People pour coolant into a chiller through a round hole in its top, above electrical parts. This part leads it into the tank and catches what misses. Heights are from the tank's roof, and everything shares one axis.
- The roof is 3 mm polyethylene with a 50 mm hole, under 10 mm of foam. The joint must be tight for life.
- The cabinet's top has a 111 mm opening. Its underside is 79.8 mm up.
- A screw cap closes the filler: thread 58 × 3 mm, 15.5 mm deep, 68 mm across its grips. Fingers must get round it.
- A strainer 42 mm across lifts out through the filler. Its stem ends 46 mm up, under the cap.
- Panel edges come within 56 mm of the axis between 50 and 62 mm up. Above them there is 63 mm.
- Water or glycol, -10 to 40 °C. 3,000 a year.

Cup and filler neck are one moulding, so no joint lies between them where a spill could get through. It is polyethylene like the tank. The foot, 50 mm across, enters the roof's hole, and a 58 mm shoulder is spun on the roof until both melt together.

The neck ends 48 mm above the roof, just over the strainer's stem, and carries the cap's thread. Its narrowest bore is 45 mm, so the 42 mm strainer comes out. Round the cap's grips about 14 mm is left for fingers.

The cup holds about 0.16 L up to the neck's mouth. With the cap off, anything more runs into the tank while that has room, as the rim is 30 mm higher. Once tank and neck are full, the cup takes about 0.4 L, and then coolant runs over the rim into the cabinet, so whoever pours must stop when it stands in the neck. A flange 122 mm across reaches 5.5 mm beyond the cabinet's opening on every side, so drops from its edge land on the flange. The cup below is slimmer and passes the panel edges.

Its walls are 2.5 mm and lean outward by 3.5°, so they leave the mould easily. The core that forms the neck's thread must unscrew.

The part in CadQuery (millimetres):

```python
"""Spill cup. Here z = 0 is the cup's underside, on the foam, 10 mm above the tank's roof; TANK_Z, CUP_Z and NECK_TOP are heights in the cabinet, where the roof is at 452."""

import cadquery as cq

FOAM = 10
TANK_Z = (325, 452)
TANK_WALL = 3
NECK_D = 58
NECK_TOP = 500
WELD_D = 50
CUP_Z, CUP_H, CUP_WALL, CAP_H = TANK_Z[1] + FOAM, 68.5, 2.5, 16


def turned(*profile):
    """A round body from its (diameter, z) corners."""
    return cq.Workplane("XZ").polyline([(d / 2, z) for d, z in profile]).close().revolve(360, (0, 0, 0), (0, 1, 0))


def blend(p, r, *corners):
    """Rounds these (diameter, z) corners of a round body."""
    return p.edges("%CIRCLE").filter(lambda e: any(abs(2 * e.radius() - d) + abs(e.Center().z - z) < 0.01 for d, z in corners)).fillet(r)


w = CUP_WALL
foot, top = -FOAM - TANK_WALL, NECK_TOP - CUP_Z  # the shoulder is pressed on the tank's roof and melts into it; drawn as welded
p = turned((WELD_D, foot), (WELD_D, -FOAM), (NECK_D, -FOAM), (NECK_D + 0.2, 0), (98, 0), (106, CUP_H - w), (122, CUP_H - w), (122, CUP_H), (106.3 - 2 * w, CUP_H), (98.3 - 2 * w, w),
           (NECK_D + 0.6, w), (NECK_D, top - CAP_H), (NECK_D, top), (NECK_D - 5, top), (NECK_D - 6, w - FOAM), (WELD_D - 4.8, w - FOAM), (WELD_D - 5, foot))  # cup and threaded neck in one
p = blend(p, 0.8, (98.3 - 2 * w, w), (NECK_D + 0.6, w), (NECK_D + 0.2, 0), (106, CUP_H - w), (NECK_D - 6, w - FOAM))
p = blend(p, 0.8 + w, (98, 0), (106.3 - 2 * w, CUP_H))

result = p
```
